A powered carriage climbs a pair of rectangular tube posts, guided by wheels on their front and rear faces. Design the wheel.

Datum: the post's outer side face, measured inward.

- The wheel's axis is parallel to the post's face and 25 mm off it, adjustable by 0.75 mm.
- A toothed rack covers the face from 35 mm inward. The tube is stiffest at its outer corner.
- The carriage's side plate is 6 mm outside the datum and carries the axle.
- Bearing: sealed, double-row, 12 × 32 × 14 mm, static rating 6.2 kN.
- Load: about 1 kN running; 5.9 kN in a rare jam, after which a worn wheel may be changed.
- The stainless track gets wet and gritty and is not greased.
- 1,600 a year.

On an ungreased stainless track with grit about, acetal runs quietly and wears itself rather than the post. The wheel is turned, since 1,600 a year do not need a mould.

The tread is 30 mm wide and ends 1 mm inside the post's outer face, which leaves 4 mm to the rack. Its diameter is 50.08 mm, so that it runs with a slight pinch.

The bearing does not sit in the middle. It lies against a 2 mm lip on the outer side, under the post's stiff corner and close to the side plate, which shortens the axle's overhang. The seat is 0.08 mm under the bearing's 32 mm for a press fit, and a circlip groove holds it from the inner side. Tread and seat are cut in one chucking, so they run true.

In a jam the seat sees 5,900 / (32 × 14) = 13 MPa, which acetal bears. The tread may keep a flat.

The model, in CadQuery:

```python
"""Guide wheel. Its axis is z, which points inward; the origin is at the middle of the tread, 16 mm inside the post's outer side face."""

import cadquery as cq

WHEEL_D = 50
WHEEL_W = 30
WHEEL_GROOVE = (33.7, 1.5)  # DIN 472
WHEEL_PINCH = 0.08  # on the diameter: the acetal is tight on its bearing and on the post
WHEEL_BEARING = (12, 32, 14)
WHEEL_LIP = 2  # the bearing lies against it, under the post's corner and close to the side frame
WHEEL_SEAT = WHEEL_LIP - WHEEL_W / 2
WHEEL_CLIPS = WHEEL_SEAT + WHEEL_BEARING[2]

seat = WHEEL_BEARING[1]
groove_d, groove_w = WHEEL_GROOVE
groove = cq.Workplane("XY", origin=(0, 0, WHEEL_CLIPS)).circle(groove_d / 2).extrude(groove_w)

wheel = (
    cq.Workplane("XY", origin=(0, 0, -WHEEL_W / 2))
    .circle((WHEEL_D + WHEEL_PINCH) / 2)
    .extrude(WHEEL_W)
    .edges("%CIRCLE")
    .chamfer(1)
    .faces(">Z")
    .workplane()
    .cboreHole(seat - 5, seat - WHEEL_PINCH, WHEEL_W - WHEEL_LIP)
    .faces(">Z")
    .edges(cq.selectors.RadiusNthSelector(0))
    .chamfer(0.5)
    .cut(groove)
)

result = wheel
```
